Two of these hold a fork light barrier off the flank of a plate, so 2,000 a year. Heights count from that flank.

The sensor is 6 thick. Its two 2.4 mm holes are 8 apart, each 2.7 from the nearest edges of the body. M2 x 10 pan screws pass through sensor and spacer into threads 3.1 deep. A moving vane, 1 mm thick, slides in the plane of the flank and must pass under the sensor. The vane's upright tip reaches 5.5 and must cover the light window, which lies 2.1 to 3.9 above the sensor's underside.

The only load is screw clamping. Clean indoor air. Nothing should show beyond the sensor's outline.

Its length is boxed in from two sides. It must exceed the 1 mm vane, and it may not exceed 1.6, or the window's top rises above the 5.5 tip. I choose 1.5: the vane has 0.5 of air, and the window ends at 5.4. The screw then enters the plate by 10 - 6 - 1.5 = 2.5 mm, short of the thread's end.

A diameter of 5 stays 0.2 inside the sensor's edges and leaves a 1.4 mm wall around the 2.2 mm hole. One end has a 0.2 chamfer.

Round and short, it is drilled, turned and parted off 303 bar, then faced to length. That steel cuts freely and needs no coating.

The part in CadQuery (millimetres):

```python
"""Sensor spacer."""

import cadquery as cq

SMALL_EDGE = 0.2  # on the edges of the small pieces
CLEARANCE = {2: 2.2, 2.5: 2.7}
SMALL_THREAD = 2
SPACER_D, SPACER_T = 5, 1.5

result = (
    cq.Workplane("XY")
    .circle(SPACER_D / 2)
    .extrude(SPACER_T)
    .faces(">Z")
    .edges()
    .chamfer(SMALL_EDGE)
    .faces(">Z")
    .workplane()
    .hole(CLEARANCE[SMALL_THREAD])
)
```
